- Job: stiffen the lug by which a hydraulic cylinder pushes and pulls a sliding sled in a pallet changer.
- Datum: the rod's axis, at the lug's rear face. X runs to the rear and Y up.
- Lug: 15 thick, 76 wide at its top, hanging from the sled.
- Sled: flat underside at y 87, reaching to x 255.
- On the rod, behind the lug, sit a washer of 50 diameter and a nut. A spanner must reach them from the side.
- Force along the rod: up to 10.8 kN to the rear and 7.4 kN to the front.
- Width across the rod: 20 free.
- Small parts on the sled are plated. 40 a year.

Without help, the lug bends where it meets the sled: 10.8 kN x 87 mm / (76 x 15² / 6) = 330 MPa, above the yield of mild steel. A web behind it, in line with the rod, takes that moment into the sled.

It is laser-cut from 10 mm S235 and welded to lug and sled. Its lower edge is at y 32, 7 above the washer, so the nut stays free. It runs level for 30 mm and then rises to a tail 15 high.

The length of 240 uses nearly all of the sled behind the lug. The moment of 0.94 kN m then loads the weld along the top with at most 6 x 940,000 / 240² = 98 N per mm, which small fillets carry easily. The taper removes steel where little force is left. It is zinc-plated together with the sled.

The part in build123d (millimetres):

```python
"""Drop gusset. Leads the cylinder's force from the drop lug along the sled. Its origin lies on the lug's rear face, level with the rod's axis but 5 to its side: the axis is at z 5, the middle of the plate."""

from build123d import *

RAIL_30 = dict(w=28, h=26, pitch=80, screw=8, bore=14, sunk=12, cap=3, room=0.1)
HIGH_30 = dict(rail=RAIL_30, w=60, waist=60, h=45, gap=6, body=70, length=97, holes=(40, 40), screw=8, deep=10, room=0.1)
DEEP_SEAT = 3
FOOT_T = 10
BASE = 80
BASE_TOP = FOOT_T + BASE
PLATEN_SEAT_T = 16
PLATEN_SEAT_TOP = BASE_TOP + PLATEN_SEAT_T - DEEP_SEAT
SLED_Z = PLATEN_SEAT_TOP + HIGH_30["h"] - DEEP_SEAT
PLATEN_CYL_Z = 58
GUSSET_L, GUSSET_T, GUSSET_OVER = 240, 10, 32


def outline(*corners, radius=0):
    """A polygon; a corner given with a third number is rounded to it."""
    with BuildSketch() as shape:
        Polygon(*[c[:2] for c in corners], align=None)
        for c in corners:
            if r := c[2] if len(c) > 2 else radius:
                fillet(shape.vertices().sort_by_distance((*c[:2], 0))[0], r)
    return shape.sketch


top = SLED_Z - PLATEN_CYL_Z
with BuildPart() as part:
    extrude(outline((0, GUSSET_OVER), (30, GUSSET_OVER), (GUSSET_L, top - 15), (GUSSET_L, top), (0, top)), GUSSET_T)

result = part.part
```
